- Job: lead a video processor's heat, 1.8 W at most, from the back of its circuit board to an aluminium sheet behind it.
- The two faces are flat and parallel, 2.8 mm apart, set by metal standoffs at the board's corners.
- Datum: the board's centre, seen from the front. The processor's centre lies 6 mm left and 3 mm below.
- No more than 15 °C may be lost across the gap.
- The board must not bow when its screws are tightened.
- It must stay in place on the sheet while the board is fitted, and must not conduct electricity.
- Room air up to 35 °C. 60,000 a year.

The gap is too wide for paste and varies with the standoffs, so it wants a soft solid: filled silicone sheet, die-cut and tacky enough to stay on the aluminium.

The sheet is 3.5 mm thick. The 2.8 mm gap squeezes it by 0.7 mm, or 20 %. That keeps both faces in contact over the tolerances, and a soft grade does not bow the board.

The pad is 14 mm square with 1 mm corner radii. Bought in a grade of 3 W/m K, it loses 1.8 × 0.0028/(3 × 0.000196) ≈ 9 °C, inside the 15 allowed. A 1.5 W/m K grade would lose 17 and fail, so the conductivity belongs on the purchase order.

The model, in OpenSCAD:

```openscad
// Thermal pad, drawn unsqueezed, in millimetres.
//
// The origin is the centre of the pad's face on the aluminium sheet, and z runs forward to the circuit board.
// Seen from the front, this centre lies behind the processor's, 6 left of the board's centre and 3 below it.

$fn = 96;

THERMAL_PAD = [14, 3.5];
radius = 1;

linear_extrude(THERMAL_PAD[1])
    offset(r = radius)
        square(THERMAL_PAD[0] - 2 * radius, center = true);
```
